Inside a gimbal's yaw motor, this part holds the stator and both bearings still while the shaft turns in them. Heights in millimetres count from the rotor cup's floor: the stator's Ø9.8 bore spans 0.9 to 4.6, its windings end at 5.3, and the Ø17 rotor ring ends at 5. Two 5 × 9 × 3 bearings, rated about 168 N static, start no lower than 0.2; a fixed Ø17.6 pilot bore with a face at 8.2 receives the part, with two M1.4 screws from above at radius 6.5, ±60°. On the same face lies a half-ring encoder board with M1.4 screws at radius 6, ±95°, whose vias and motor leads need free space beneath between 120° and 240°. The camera is pushed with 20 N, 29 below the floor, or 36 when its nose is caught against a stop. Yearly need: 1,500.

Bearing load decides the length. I put one bearing at 0.2 mm and the other flush with the mounting face at 8.2 mm, so their centres are 5 mm apart. The lower one then takes 20 × (30.7 + 5)/5 = 143 N. With the nose caught it reaches 171 N, slightly over the rating, and the height allows no more spacing.

The part is turned from 7075-T6, then drilled and milled. A shoulder with a Ø8.3 mm bore separates the two races. The tube's wall is only 0.37 mm inside the stator, which is bonded round it and backs it up. A Ø10.4 mm step stops the stator at 4.6 mm.

The plate is 1.2 mm thick and starts at 7 mm, clear of windings and rotor. Its screw holes are threaded right through. An arc window 2.6 mm wide frees the board's vias and lets the leads rise into it; three Ø2.6 mm holes on the other side save weight.

The model, in FreeCAD:

```python
"""Yaw carrier."""

import math
import FreeCAD as App
import Part
from FreeCAD import Vector

THREAD = 1.4
GLUE_PLAY = 0.04  # on the diameter of a bonded seat
STATOR_BORE = 9.8
STACK_TOP = 4.6
BEARING = (5, 9, 3)
BEARING_AT = (0.2, 3.7)
YAW_RISE = 1.5  # added below to the heights of the upper bearing and the plate, which are listed without it
SHOULDER_D = 8.3
CARRIER_D, PLATE_LOW, PLATE_TOP, STATOR_SEAT_D, PILOT_PLAY = 17.6, 5.5, 6.7, 10.4, 0.03
CARRIER_WINDOW = (6.6, 1.3, 180, 60)  # under the encoder board's vias, and for the motor's leads: radius, half width, middle, half angle
CARRIER_HOLE_D, CARRIER_HOLE_ANGLES = 2.6, (-28, 0, 28)  # they save weight
RETAINED_PLAY = 0.02
MOUNT_R = 6.5
MOUNT_ANGLES = (60, -60)
ENCODER_SCREW = (6, 95)


def polar(radius, angle):
    return Vector(radius * math.cos(math.radians(angle)), radius * math.sin(math.radians(angle)), 0)


MOUNT_SPOTS = [polar(MOUNT_R, angle) for angle in MOUNT_ANGLES]
ENCODER_SPOTS = [polar(ENCODER_SCREW[0], side * ENCODER_SCREW[1]) for side in (1, -1)]
CARRIER_HOLES = [polar(CARRIER_WINDOW[0], angle) for angle in CARRIER_HOLE_ANGLES]


def turn(points):
    """Revolves a half section of (radius, height) about z."""
    section = [Vector(radius, 0, height) for radius, height in points]
    face = Part.Face(Part.makePolygon(section + section[:1]))
    return face.revolve(Vector(0, 0, 0), Vector(0, 0, 1), 360)


def prism(face, low, high):
    """Extrudes a flat face between two heights."""
    return face.translated(Vector(0, 0, low)).extrude(Vector(0, 0, high - low))


def discs(diameter, spots):
    return [Part.Face(Part.Wire(Part.makeCircle(diameter / 2, spot))) for spot in spots]


def arc_slot(radius, half_width, middle, half_angle):
    inner, outer = radius - half_width, radius + half_width
    start, end = middle - half_angle, middle + half_angle
    start_tip = polar(radius, start) + polar(half_width, start - 90)
    end_tip = polar(radius, end) + polar(half_width, end + 90)
    arcs = [
        Part.Arc(polar(outer, start), polar(outer, middle), polar(outer, end)),
        Part.Arc(polar(outer, end), end_tip, polar(inner, end)),
        Part.Arc(polar(inner, end), polar(inner, middle), polar(inner, start)),
        Part.Arc(polar(inner, start), start_tip, polar(outer, start)),
    ]
    return Part.Face(Part.Wire([arc.toShape() for arc in arcs]))


rise = YAW_RISE

rim, tube, step, race, land = (CARRIER_D - PILOT_PLAY) / 2, (STATOR_BORE - GLUE_PLAY) / 2, STATOR_SEAT_D / 2, (BEARING[1] + RETAINED_PLAY) / 2, SHOULDER_D / 2
low, high, under, top = BEARING_AT[0], BEARING_AT[1] + rise, PLATE_LOW + rise, PLATE_TOP + rise
carrier = turn([(race + 0.1, low), (tube - 0.1, low), (tube, low + 0.1), (tube, STACK_TOP), (step, STACK_TOP), (step, under), (rim, under),
                (rim, top - 0.1), (rim - 0.1, top), (race + 0.15, top), (race, top - 0.15), (race, high), (land, high),
                (land, low + BEARING[2]), (race, low + BEARING[2]), (race, low + 0.1)])
pockets = discs(THREAD, MOUNT_SPOTS + ENCODER_SPOTS)
pockets.append(arc_slot(*CARRIER_WINDOW))
pockets += discs(CARRIER_HOLE_D, CARRIER_HOLES)
for face in pockets:
    carrier = carrier.cut(prism(face, under, top))

result = carrier
Part.show(result)
```
